- Middle deck of a robot's frame. Datum: the robot's vertical axis; x sideways, y to the rear, in mm.
- Posts below, M8: (±160, ±125). Posts above, M8: (±150, −60) and (±150, 150). Each upper post brings about 200 N.
- Pillars above, M6: (±180, −15) and (±180, 105).
- Two computers, 3.4 kg each, centred at (±66, 45), on M4 mounts 90 × 280 apart; they need air from below.
- Two 80 mm fans at (±55, −180), M4 holes 71.5 apart.
- A sheet cover wraps the sides and rear: inner faces at x = ±219.5 and y = 260.5, corner radius 142. Its M3 screws enter horizontally at y = ±70 on the sides and x = ±55 at the rear.
- A guard's stay, M4: (±30, −231).
- Cables of 26 mm pass at (±172, 45).
- Electrical blocks, M4: (±50, 228), (117, −178), (179, −178), (±31, −122), (−150, −213), (−150, −151). Ten a year.

The upper posts don't stand over the lower ones, so the plate has to carry their load across. With a 65 mm offset and a strip 60 mm wide, 6 mm plate sees 200 × 65 / 360 mm³ = 36 MPa. That is low for 6061-T6.

The cover's screws set the thickness too. M3 threads in the edge leave 1.5 mm above and below in 6 mm plate.

The outline is cut by laser, so its shape costs nothing extra. Sides and rear follow the cover's inner faces, and the rear corners have a radius of 142.5 mm, just inside the cover's bend. The front tapers in to y = −242.

An 80 × 200 mm opening under each computer lets air through, and each fan has a 76 mm hole. Cable holes are 32 mm, to take grommets with a 26 mm bore. Small holes are tapped straight into the plate, so no loose nuts are needed below. The shelf is hidden and stays bare.

CAD program (CadQuery, mm):

```python
"""Shelf."""

import cadquery as cq

COVER_HALF = 219.5
COVER_FRONT = -105
COVER_REAR = 260.5
COVER_R = 142
PLATE = 6
SHORT_POST = 209
LONG_POST = 282
FLOOR_Z = 35
MIDDLE_Z = FLOOR_Z + PLATE + SHORT_POST
SHELF_Z = MIDDLE_Z + PLATE + LONG_POST
MID_POSTS = [(160, -125), (160, 125)]
HIGH_POSTS = [(150, -60), (150, 150)]
PILLARS = [(180, -15), (180, 105)]
SHELF_WAY = (172, 45)
WAY_D = 32
COVER_SCREWS = (-70, 70)
STAY_SCREWS = [(-30, -231), (30, -231)]
FUSE_BLOCK = (110, 36, 28)
CONNECTOR = (72, 26, 26)
FUSE_BLOCK_AT, CONNECTOR_AT, SUPPLY_AT = (0, 228), (148, -178), (0, -122)  # on the shelf, and under it
OUTLET = (72, 26, 24)
OUTLETS_AT = {"lower": (-145, -222), "upper": (-150, -182)}
PC_AT = (66, 45)
PC_FEET = (90, 280)
FAN, FAN_HOLES, FAN_AT = (80, 25), 71.5, (55, -180)
GLAND = 25
CLUTCH_D = 12
PITCH = {2: 0.4, 3: 0.5, 4: 0.7, 5: 0.8, 6: 1, 8: 1.25, CLUTCH_D: 1, GLAND: 1.5}
CLEAR = {2: 2.4, 3: 3.4, 4: 4.5, 5: 5.5, 6: 6.6, 8: 9}


def both(points):
    return [(side * x, y) for side in (1, -1) for x, y in points]


def grid(across, along, x=0, y=0):
    return [(x + i * across / 2, y + k * along / 2) for i in (-1, 1) for k in (-1, 1)]


def tap(body, planes, d, depth):
    """Blind tapped holes; the core hole runs on for the tap's lead."""
    for plane in planes:
        thread = cq.Workplane(plane).circle(d / 2).extrude(-depth)
        core = cq.Workplane(plane).circle((d - PITCH[d]) / 2).extrude(-(depth + 2 * PITCH[d]))
        body = body.cut(thread).cut(core)
    return body


def ears(size, x=0, y=0, upright=False):
    """The two M4 holes of a bought module."""
    return [(x, y + s * (size[0] / 2 - 5)) if upright else (x + s * (size[0] / 2 - 5), y) for s in (-1, 1)]


def cover_screws():
    """Round the edge of the shelf."""
    z = SHELF_Z + PLATE / 2
    sides = [cq.Plane((s * COVER_HALF, y, z), (0, 1, 0), (s, 0, 0)) for s in (1, -1) for y in COVER_SCREWS]
    rear = [cq.Plane((x, COVER_REAR, z), (1, 0, 0), (0, 1, 0)) for x in (-55, 55)]
    return sides + rear


PC_HOLES = both(grid(*PC_FEET, *PC_AT))
FAN_SCREWS = both(grid(FAN_HOLES, FAN_HOLES, *FAN_AT))
MODULE_SCREWS = (
    ears(FUSE_BLOCK, *FUSE_BLOCK_AT)
    + ears(CONNECTOR, *CONNECTOR_AT)
    + ears(CONNECTOR, *SUPPLY_AT)
    + ears(OUTLET, *OUTLETS_AT["upper"], True)
)

half = [(110, -242), (196, -205), (COVER_HALF, COVER_FRONT), (COVER_HALF, COVER_REAR)]
shelf = (
    cq.Workplane("XY", origin=(0, 0, SHELF_Z))
    .polyline(half + [(-x, y) for x, y in half[::-1]])
    .close()
    .extrude(PLATE)
)
shelf = shelf.edges("|Z").edges(">Y").fillet(COVER_R + 0.5)
shelf = shelf.edges("|Z").filter(lambda e: e.Center().y < COVER_FRONT - 1).fillet(40)

# air for the computers
air = (
    cq.Workplane("XY", origin=(0, 0, SHELF_Z))
    .pushPoints(both([PC_AT]))
    .rect(80, 200)
    .extrude(PLATE)
    .edges("|Z")
    .fillet(20)
)
shelf = shelf.cut(air)

shelf = (
    shelf.faces(">Z")
    .workplane(origin=(0, 0, 0))
    .pushPoints(both([SHELF_WAY]))
    .hole(WAY_D)
    .pushPoints(both([FAN_AT]))
    .hole(FAN[0] - 4)
    .pushPoints(both(MID_POSTS + HIGH_POSTS))
    .hole(CLEAR[8])
    .pushPoints(both(PILLARS))
    .hole(CLEAR[6])
    .pushPoints(PC_HOLES + FAN_SCREWS + MODULE_SCREWS + STAY_SCREWS)
    .hole(4)
)
shelf = tap(shelf, cover_screws(), 3, 8)

result = shelf
```
